The motor head of a benchtop homogenizer slides up and down on this upright and is clamped at any height by an M8 stud that presses on it with about 1,900 N. Heights count from the top of the 27 mm post below, which offers an M20 × 1.5 stud 20 mm long: the head's collar, 25.6 mm in bore and 38 mm long, travels with its underside from 0 to 194 mm, and a 6 mm cable runs up the inside and leaves at the top through a push-in bush for an 18.5 mm hole, with a 24 mm flange. Someone leaning on the head adds 60 N to its 14 N, 115 mm in front of the axis, and the probe must hardly sink; the surface is splashed and wiped with 70% ethanol, and yearly demand is 3,000.

Collar travel and collar length add up to 194 + 38 = 232 mm, which is the column's length. It is steel tube, S235, 25.4 mm outside, so the collar has 0.1 mm of room all round. Only the ends need turning. Chrome gives a hard sliding face that stands splashes and ethanol.

The 18.5 mm bore does three jobs: it passes the cable, grips the bush, and is the tapping size for M20 × 1.5. The thread is 23 mm deep for a 20 mm stud, so the tube's end face seats on the post before the stud runs out of thread.

For leaning, stiffness matters more than strength. Leaning gives 74 × 115 = 8,510 N·mm, and the tube tilts by at most 8,510 × 232 / (210,000 × 14,680) = 0.00064, or 0.07 mm at the probe. At the thread, where the wall is thinnest, the stress is 8,510 / 990 = 9 MPa.

A 0.5 mm chamfer at the top leads the collar on and still leaves a 24.4 mm face for the bush's flange. Whether the clamp stud marks the chrome or dents the tube is to be tested.

CAD program (build123d, mm):

```python
"""Column."""

from build123d import *

COLUMN_D = 25.4
COLUMN_L = 232
COLUMN_BORE = 18.5
POST_THREAD = 20
POST_STUD = 20
POST_RELIEF = 3
EDGE = 0.5  # usual chamfer
UP = (Align.CENTER, Align.CENTER, Align.MIN)

with BuildPart() as column:
    Cylinder(COLUMN_D / 2, COLUMN_L, align=UP)
    chamfer(column.edges().sort_by(Axis.Z)[-1], EDGE)
    Hole(COLUMN_BORE / 2)
    Cylinder(POST_THREAD / 2, POST_STUD + POST_RELIEF, align=UP, mode=Mode.SUBTRACT)

result = column.part
```
